This is the rear cover of a toy robot's hollow left wing. It closes the wing for good and makes a stiff box of it: 67 N at the edge bends the wing's root with 2.5 N m. Thirty thousand a year.

Datum: the fold pin's axis, x outward, y up, z forward, with the join at z −2.

- The wing's outline, a supplied curve, runs from x −4 to 38 and y −30 to 56. The front half is ABS with a rim 1.8 mm thick.
- The wing's back surface is at z −3.5, and the front panel's inside at z 1.7.
- A solid root, x −8 to 5.7, y −13.5 to 15.3, comes right through to the back surface. It carries the wing on the fold pin; the cover mustn't press on it.
- A spar at x 6 to 7.6, y −20 to 27, is one with the root and ends at the join.
- Below the root, where a 3 mm pin was pushed in, the rim is open down to a slanting line from x 5.7, y −21.2 to x −8, y −35. The pin ends at y −13 and must never come out.

A permanent, stiff join between two ABS pieces suggests an ultrasonic weld, so the cover is ABS too. It is moulded 1.5 mm thick, which brings it flush with the back. A ridge 0.4 mm high runs round the rim and along the spar and melts in the weld; a shallow trough beside it takes the melt. Welding on the spar as well closes the box next to the root, where the bending is greatest.

A lip, 1 mm thick and 1.5 mm high, finds the inside of the rim with 0.1 mm of play.

The root passes through an opening with 0.15 mm all round, so the cover isn't welded to it and doesn't press on it; the cover's share of the bending reaches the root through the spar. Below it, a plug fills the gap in the rim, and its inner end stands just beneath the pin, which can't back out.

Four posts, 2 mm at the tip, reach to 0.15 mm from the front panel, so a squeezed wing doesn't dent.

CAD program (FreeCAD, mm):

```python
"""Left wing back, drawn as welded, with its ridge melted away."""

import FreeCAD as App
import Part
from FreeCAD import Vector
from math import hypot, radians, tan

DRAFT = 0.6  # ribs and bores
BOSS_DRAFT = 2
LIP_HIGH, LIP_THICK, LIP_PLAY = 1.5, 1, 0.1  # lap joint between front and back shells
PIN_D = 3
WING = [(-4, 3), (-3.4, -9.6), (4, -25), (16.8, -30), (29.7, -20.4), (34.4, -6.5), (36, 5), (37.3, 18.5), (37.8, 33), (36.6, 46.5), (30.7, 56), (18, 51.8), (4.7, 33.7), (-2.3, 16.8)]
WING_FACE, WING_SEAM, WING_BACK, WING_WALL, WING_EDGE = 3.5, -2, -3.5, 1.8, 1
ROOT, ROOT_PLAY = (-8, 5.7, -13.5, 15.3), 0.15  # the solid root that holds the fold pin: from x to x, from y to y
PIN_WAY = [(ROOT[0], ROOT[2]), (ROOT[1], ROOT[2]), (ROOT[1], -21.2), (ROOT[0], -35)]  # the pin goes in through this gap in the rim, which the cover fills
WING_POSTS = [(14, -21), (29, 20), (13, 36), (27, 44)]


def slope(angle):
    return tan(radians(angle))


def polygon(points, z):
    corners = [Vector(x, y, z) for x, y in points]
    return Part.makePolygon(corners + corners[:1])


def posts(places, d, tip, root, draft=BOSS_DRAFT):
    """Round posts along z, d across at the tip and growing toward the root below it."""
    long = tip - root
    return [Part.makeCone(d / 2 + long * slope(draft), d / 2, long, Vector(x, y, root)) for x, y in places]


def rib(x0, x1, y0, y1, tip, root):
    """Drafted rib or pocket along z; x0, x1, y0, y1 are at the tip."""
    wires = []
    for z, grow in ((root, abs(root - tip) * slope(DRAFT)), (tip, 0)):
        a, b, c, d = x0 - grow, x1 + grow, y0 - grow, y1 + grow
        wires.append(polygon([(a, c), (b, c), (b, d), (a, d)], z))
    return Part.makeLoft(wires, True, True)


def wing_section(inset, z):
    """The wing's outline at z, moved inward by inset."""
    curve = Part.BSplineCurve()
    curve.interpolate(Points=[Vector(x, y, 0) for x, y in WING], PeriodicFlag=True)
    edge = curve.toShape()
    points = []
    for k in range(48):
        u = edge.getParameterByLength(edge.Length * k / 48)
        points.append(edge.valueAt(u) + Vector(0, 0, inset).cross(edge.tangentAt(u)) + Vector(0, 0, z))
    section = Part.BSplineCurve()
    section.interpolate(Points=points, PeriodicFlag=True, Parameters=[float(k) for k in range(49)])
    return Part.Wire([section.toShape()])


def wing_prism(inset, z, high):
    return Part.Face(wing_section(inset, z)).extrude(Vector(0, 0, high))


WING_FLOOR = WING_FACE - WING_WALL


def pin_way_section(inset, z):
    (xa, ya), (xb, yb) = PIN_WAY[3], PIN_WAY[2]
    rise = (yb - ya) / (xb - xa)
    x0, x1, top = xa + inset, xb - inset, ROOT[2] - inset
    low, high = [ya + rise * (x - xa) + inset * hypot(1, rise) for x in (x0, x1)]
    return polygon([(x0, low), (x1, high), (x1, top), (x0, top)], z)


def pin_way(play=0):
    top = WING_FLOOR - play
    return Part.makeLoft([pin_way_section(play, WING_SEAM), pin_way_section(play + (top - WING_SEAM) * slope(DRAFT), top)], True, True)


def wing_back():
    """The cover that is welded onto the wing's rim and spar. The fold pin doesn't bear on it; its plug only shuts the pin's way."""
    x0, x1, y0, y1 = ROOT

    behind_plug = Part.makeLoft([wing_section(WING_WALL + 0.4, WING_SEAM), wing_section(WING_WALL + 0.25, WING_FACE)], True, True)
    behind_plug = behind_plug.cut(rib(x0, PIN_D - 0.5, y0 - 1.5, y0, WING_FLOOR, WING_SEAM - 0.5))  # under the pin's end

    plug = Part.makeLoft([wing_section(0, WING_SEAM), wing_section(0.12, WING_FACE)], True, True)
    plug = plug.common(pin_way(ROOT_PLAY)).cut(behind_plug)

    cover = wing_prism(0, WING_BACK, WING_SEAM - WING_BACK)
    cover = cover.makeFillet(WING_EDGE, [e for e in cover.Edges if abs(e.CenterOfMass.z - WING_BACK) < 0.01])

    lip = wing_prism(WING_WALL + LIP_PLAY, WING_SEAM, LIP_HIGH)
    lip = lip.cut(wing_prism(WING_WALL + LIP_PLAY + LIP_THICK, WING_SEAM, LIP_HIGH))
    cover = cover.fuse(lip)

    cover = cover.cut(Part.makeBox(x1 - x0 + 2 * ROOT_PLAY, y1 - y0 + 2 * ROOT_PLAY, 4 * WING_FACE, Vector(x0 - ROOT_PLAY, y0 - ROOT_PLAY, -2 * WING_FACE)))
    cover = cover.fuse(plug)
    cover = cover.multiFuse(posts(WING_POSTS, 2, WING_FLOOR - ROOT_PLAY, WING_SEAM))
    return cover.removeSplitter()


result = wing_back()
Part.show(result)
```
